- Two of these hold a 0.22 kg radar to a cross tube between a drone's landing legs.
- Datum: the tube's axis. The tube is 14 mm in diameter and lies in a round groove in the radar's back.
- The radar's flat back stands 1 mm beyond the axis, on the radar's side.
- Its M4 threads, 10 mm deep, lie 14 mm above and below the axis, in two pairs 96 mm apart.
- The radar must not turn on the tube, as it measures height over the crop.
- Rotor vibration, rain and spray from above.
- Needed: 40,000 a year.

The radar keeps its angle only by grip, so the saddle has to pull the tube into the groove before its own ears touch the radar. The ears' faces end 0.5 mm past the tube's axis while the radar's back is at 1 mm. The remaining 0.5 mm gap lets the screws clamp the tube.

The shape is the same all along: a half ring, 2.5 mm thick, with two 3 mm ears, 38 mm across. That suits an extrusion in 6063-T6, sawn into 20 mm lengths. Two 4.5 mm holes at ±14 mm finish it, and anodising guards it against the spray. The radar is light, so it is the screws that load the saddle. At 2 N m, common for M4, each pulls with about 2.5 kN, 5.75 mm from the middle of the ring's wall, which is thinner than the ear: 2500 × 5.75 / (20 × 2.5² / 6) = 690 MPa, and 6063-T6 yields at about 170. So they are tightened to 0.3 N m only, with thread locker: 375 N each, and 104 MPa, or 111 with the wall's tension. The four then press the tube with 1.5 kN, and at a friction of 0.15 and a radius of 7 mm the groove alone holds 1.6 N m; ten times the radar's weight, 50 mm from the axis, asks for 1.1 N m.

The model, in OpenSCAD:

```openscad
// Radar saddle. Z runs along the tube and Y toward the radar; X is upright once fitted.

$fn = 96;
eps = 0.01;

SIDES = [1, -1];
CLEAR_4 = 4.5;  // ISO 273 clearance hole
BRACE_D = 14;
SADDLE_SCREW = 14;
SADDLE_L = 20;

module saddle_section() {
    difference() {
        union() {
            circle(d = BRACE_D + 5);
            translate([0, -1])
                square([2 * SADDLE_SCREW + 10, 3], center = true);
        }
        circle(d = BRACE_D);
        translate([-25, 0.5])
            square([50, 20]);
    }
}

module saddle_holes() {
    for (s = SIDES)
        translate([s * SADDLE_SCREW, -2.5 - eps, 0])
            rotate([-90, 0, 0])
                cylinder(d = CLEAR_4, h = 6 + eps);
}

module saddle() {
    difference() {
        linear_extrude(SADDLE_L, center = true)
            saddle_section();
        saddle_holes();
    }
}

saddle();
```
